- Upright pivot on which the drying tool of a floor scrubber swings 35° each way.
- Datum: the underside of the chassis. There the steel is 10 mm thick in all, with a 12.5 mm hole. Hoses cross 30 mm above the datum.
- The tool's bracket turns on two plastic bushes, 20 mm bore and 16.5 long. Their outer faces lie 5.5 and 139.5 below the datum. The bracket must not drop, and may have about 1 mm of end play.
- Worst load: a foot on the raised tool, 65 N m of tilt.
- Dirty water and detergent; slow movement, no lubrication.
- The bracket has to come off from below for service.
- 400 a year.

The pin hangs from one end, so the joint at the chassis matters most. I turn it from 303 bar, which cuts well and resists the dirty water, though less than 304 would. An M12 thread passes the hole, and a collar 32 across and 4.5 thick bears on the underside. If the tilt levers the pin over the collar's edge, the thread takes 65 / 0.016 = 4.1 kN, or 48 MPa. The thread ends 22.5 above the datum, below the hoses.

The nut must clamp harder than the tilt pulls, or the collar lifts. For 8 kN, about twice that pull, it takes some 0.2 × 0.012 × 8,000 = 19 N m. Grips on the shank would score the face that the bushes run on, so the pin is held by an M8 screw of class 8.8, driven with a washer into the thread in its foot before the bracket goes on. The nut's drag can only tighten that screw, which bears 25 N m.

The shank is 19.94 mm for the 20 mm bushes. Under the collar it sees 32 × 65,000 / (π × 19.94³) = 84 MPa.

Collar and shank length set the end play: the upper bush has 1 mm to the collar, and the shank ends level with the lower bush's face. An M8 thread in the foot takes a screw and a large washer, so the bracket drops off downward once that screw is out. A small taper at the foot leads the bushes on.

The model, in build123d:

```python
"""Swing pin, upright as fitted. z = 0 is the floor; the brief's datum, the underside of the chassis, is at z = UNDER = 252."""

import math
from build123d import *

WALL = 4  # thickness of the machine's plastic covers
BELT = 260  # height of a joint between those covers, from which the chassis is set out
PLATE = 4
FLOOR = BELT - WALL  # top of the chassis plate; a 6 mm doubler lies on it
UNDER = FLOOR - PLATE
SWING_LOW, SWING_TOP, SWING_BUSH = 114, 245, (20, 23, 16.5, 30, 1.5)  # bush: bore, outside, length, flange and its thickness
SWING_FOOT, SWING_COLLAR = SWING_LOW - SWING_BUSH[4], SWING_TOP + SWING_BUSH[4] + 1
SWING_OUTSIDE = [(5, FLOOR + 18.5), (6, FLOOR + 17.5), (6, UNDER), (16, UNDER), (16, SWING_COLLAR), (9.97, SWING_COLLAR), (9.97, SWING_FOOT + 0.8), (9.2, SWING_FOOT)]


def round_off(before, corner, after, radius):
    """Start, middle and end of the arc that rounds a corner."""
    if not radius:
        return [corner]
    a, b = (before - corner).normalized(), (after - corner).normalized()
    half = math.acos(a.dot(b)) / 2
    return [corner + a * (radius / math.tan(half)), corner + (a + b).normalized() * (radius / math.sin(half) - radius), corner + b * (radius / math.tan(half))]


def outline(corners):
    """A closed outline through corners (x, y) or (x, y, radius)."""
    points = [Vector(*c[:2]) for c in corners]
    arcs = [round_off(points[k - 1], points[k], points[(k + 1) % len(points)], sum(c[2:])) for k, c in enumerate(corners)]
    with BuildSketch() as sketch:
        with BuildLine():
            for before, arc in zip(arcs[-1:] + arcs, arcs):
                if (arc[0] - before[-1]).length > 1e-6:
                    Line(before[-1], arc[0])
                if len(arc) > 1:
                    ThreePointArc(*arc)
        make_face()
    face = sketch.face()
    return face if face.normal_at().Z > 0 else -face


def turned(outside, inside=None):
    """A round piece about z, from its outer and inner outlines."""
    inside = inside or [(0, outside[0][1]), (0, outside[-1][1])]
    if inside[0][0] == 0 and inside[0][1] != outside[0][1]:
        inside = [(0, outside[0][1])] + inside
    with BuildPart() as piece:
        with BuildSketch(Plane.XZ):
            add(outline(outside + inside[::-1]))
        revolve(axis=Axis.Z)
    return piece.part


DOWN = (0, 0, -1)

with BuildPart() as pin:
    add(turned(SWING_OUTSIDE))
    with Locations(Plane((0, 0, SWING_FOOT), z_dir=DOWN)):
        Hole(4, 17)
        Hole(6.8 / 2, 23)

result = pin.part
```
